- Spacer that holds the two plates of a small quadcopter's cage exactly 15 mm apart.
- An M2 x 5 screw enters each end, through a plate 1.6 mm thick.
- Beside it runs an arm of 1.6 mm sheet, whose near face is 2.03 mm from the post's axis. The two must not touch.
- The arms measure 15.1 mm between the same plates and must be gripped first. The post then limits how hard they are squeezed, so its length matters more than anything else.
- The upper screw comes out at each repair.
- Mass counts: the whole craft may weigh 65 g.
- 40,000 a year.

Length is the working dimension, so both ends are faced square and held 15 mm apart within 0.02 mm. That is a fifth of the 0.1 mm by which the arms stand proud.

I saw the post from aluminium hexagon bar, then face, drill and tap it from each end, and anodise it black. Aluminium gives about 0.32 g a piece. Steel would weigh about 0.9 g.

The bar is 3.5 mm across flats, which leaves 0.75 mm of wall round the M2 thread. A flat turned toward the arm clears it by 0.28 mm. A corner reaches 2.02 mm and would all but touch, so the post is held in a nest while its first screw is tightened. The hexagon makes that easy.

A 1.6 mm tapping hole runs right through. The threads are 5 mm deep and the screws enter 3.4 mm, so they can't bottom. A 0.2 mm countersink starts each thread.

CAD program (CadQuery, mm):

```python
"""Post."""

import math

import cadquery as cq

CLEAR = 15                          # between the plates
POST_AF, POST_CHAMFER = 3.5, 0.2
SCREW_D = 2
TAP_DRILL, TAP_DEPTH = 1.6, 5

post = (
    cq.Workplane("XY")
    .polygon(6, POST_AF / math.cos(math.pi / 6))
    .extrude(CLEAR)
    .faces(">Z").workplane()
    .hole(TAP_DRILL)
    .faces(">Z").workplane()
    .cskHole(SCREW_D, SCREW_D + 2 * POST_CHAMFER, 90, depth=TAP_DEPTH)
    .faces("<Z").workplane()
    .cskHole(SCREW_D, SCREW_D + 2 * POST_CHAMFER, 90, depth=TAP_DEPTH)
)

result = post
```
